- Under each arm of a spraying drone hangs a rod that folds up inboard. This piece carries its pivot and its catch.
- Datum: the pivot's axis, an M5 bolt across the arm; x outward, z up.
- Above: a flat face at z = 35 with M4 threads at x -26 and 16, y ±8. A slit between the two rows closes a little when the arm clamp is tightened.
- Rod's knuckle: 28.6 wide. Lowered, its outer edge must stop at x = 22.7.
- Catch: on an M5 bolt at x -22, z 13, pressed down by an 8 mm spring at x -6.
- An 8 mm hose passes at y -28.5, z 25, and needs support near x -55.
- Load: 50 N toward the machine, 425 below the pivot. The catch grips the rod 13.5 above the pivot.
- 800 a year; wet with pesticide.

A channel, open below and inboard, does it: the roof screws to the arm, the cheeks hold both bolts, and the outer end wall is the lowered rod's stop.

The pull on the catch is 50 N x 425 / 13.5 = 1.6 kN. The pivot bolt takes as much. Shared by two cheeks, 3.4 mm thick at the pivot, on a 5 mm bolt, that is 47 MPa of bearing pressure, which PA6-GF30 can carry. The cheeks leave about 0.3 to 0.6 mm beside the knuckle.

It is moulded, with 0.6° of draft on its walls. Both pivot holes are drilled afterwards, straight through, because drafted holes would give the bolts a poor seat.

One row of roof holes is round and the other slotted by 2 mm across the arm, so the bracket doesn't hold the slit open. A short peg under the 3.5 mm roof keeps the spring in place. The cheeks are cut away inboard, where the rod folds up, and a lug outside one cheek guides the hose.

The part in CadQuery (millimetres):

```python
"""Rod bracket. A channel under the motor clamp. Its end wall stops the lowered rod."""

import cadquery as cq

HOSE_D = 8
CLAMP_KEEL = (15, -37)
ROD_PIVOT = (-2, -72)
ROD_OFFSET = 8
DRAFT, PIVOT_HOLE = 0.6, 5.03
BRACKET_SPAN, BRACKET_HALF, BRACKET_ROOF, BRACKET_FOOT = (-60, 26.5), 18.5, 3.5, -12
BRACKET_CHEEK = [(-60, 24), (-42, 19), (-29, 9), (-11, BRACKET_FOOT)]
BRACKET_SCREWS, HOSE_LUG = ((-28, 14), 8), (-55, -28.5, 25)
BRACKET_SLOT = 2  # one row of holes is slotted, for the clamp's slit closes between the rows
KNUCKLE_HALF = 14.3
KNUCKLE_REACH = 14.7
KNUCKLE_PLAY = 0.05
CATCH_AT = (-22, 13)
CATCH_SPRING_X, CATCH_SPRING = -6, {"wire": 0.8, "outer": 8, "active_coils": 4, "free_length": 14, "fitted_length": 10.5}
SIDES = (1, -1)
CLEAR = {3: 3.2, 4: 4.3, 5: 5.3, 6: 6.4}

BRACKET_TOP = CLAMP_KEEL[1] - ROD_PIVOT[1]
CEILING = BRACKET_TOP - BRACKET_ROOF
BRACKET_HOLES = [(x - ROD_PIVOT[0], side * BRACKET_SCREWS[1]) for x in BRACKET_SCREWS[0] for side in SIDES]
drilled = True

(back, end), half, depth = BRACKET_SPAN, BRACKET_HALF, BRACKET_TOP - BRACKET_FOOT
stop, room = ROD_OFFSET + KNUCKLE_REACH + KNUCKLE_PLAY, KNUCKLE_HALF + 0.6

bracket = (
    cq.Workplane("XY", origin=(0, 0, BRACKET_TOP))
    .moveTo(back, -half)
    .lineTo(end - 3, -half)
    .tangentArcPoint((3, 3))
    .lineTo(end, half - 3)
    .tangentArcPoint((-3, 3))
    .lineTo(back, half)
    .close()
    .extrude(-depth, taper=DRAFT)
)

lug = (
    cq.Workplane("XY", origin=(HOSE_LUG[0], HOSE_LUG[1] + 2, BRACKET_TOP))
    .placeSketch(cq.Sketch().rect(3.6, 20).vertices().fillet(1))
    .extrude(HOSE_LUG[2] - BRACKET_TOP - HOSE_D, taper=DRAFT)
)

channel = (
    cq.Workplane("XY", origin=(0, 0, BRACKET_FOOT))
    .polyline([(back - 5, -room), (stop, -room), (stop, room), (back - 5, room)])
    .close()
    .extrude(CEILING - BRACKET_FOOT, taper=DRAFT)
)

cheeks = (
    cq.Workplane("XZ")
    .polyline([(back - 5, BRACKET_CHEEK[0][1]), *BRACKET_CHEEK, (back - 5, BRACKET_FOOT)])
    .close()
    .extrude(half, both=True)
)

spring_peg = (
    cq.Workplane("XY", origin=(CATCH_SPRING_X, 0, CEILING))
    .circle((CATCH_SPRING["outer"] - 2.2) / 2)
    .extrude(-2.5)
)

screw_holes = (
    cq.Workplane("XY", origin=(0, 0, CEILING))
    .pushPoints(BRACKET_HOLES[::2])
    .circle(CLEAR[4] / 2)
    .extrude(BRACKET_ROOF)
)

screw_slots = (
    cq.Workplane("XY", origin=(0, 0, CEILING))
    .pushPoints(BRACKET_HOLES[1::2])
    .slot2D(BRACKET_SLOT + CLEAR[4], CLEAR[4], 90)
    .extrude(BRACKET_ROOF, taper=DRAFT)
)

bracket = (
    bracket.union(lug)
    .cut(channel)
    .cut(cheeks)
    .union(spring_peg)
    .cut(screw_holes)
    .cut(screw_slots)
)

if drilled:
    pivot_holes = (
        cq.Workplane("XZ", origin=(0, half, 0))
        .pushPoints([(0, 0), CATCH_AT])
        .circle(PIVOT_HOLE / 2)
        .extrude(2 * half)
    )
    hose_hole = (
        cq.Workplane("YZ", origin=(HOSE_LUG[0] - 3, *HOSE_LUG[1:]))
        .circle((HOSE_D + 1) / 2)
        .extrude(6)
    )
    bracket = bracket.cut(pivot_holes).cut(hose_hole)

result = bracket
```
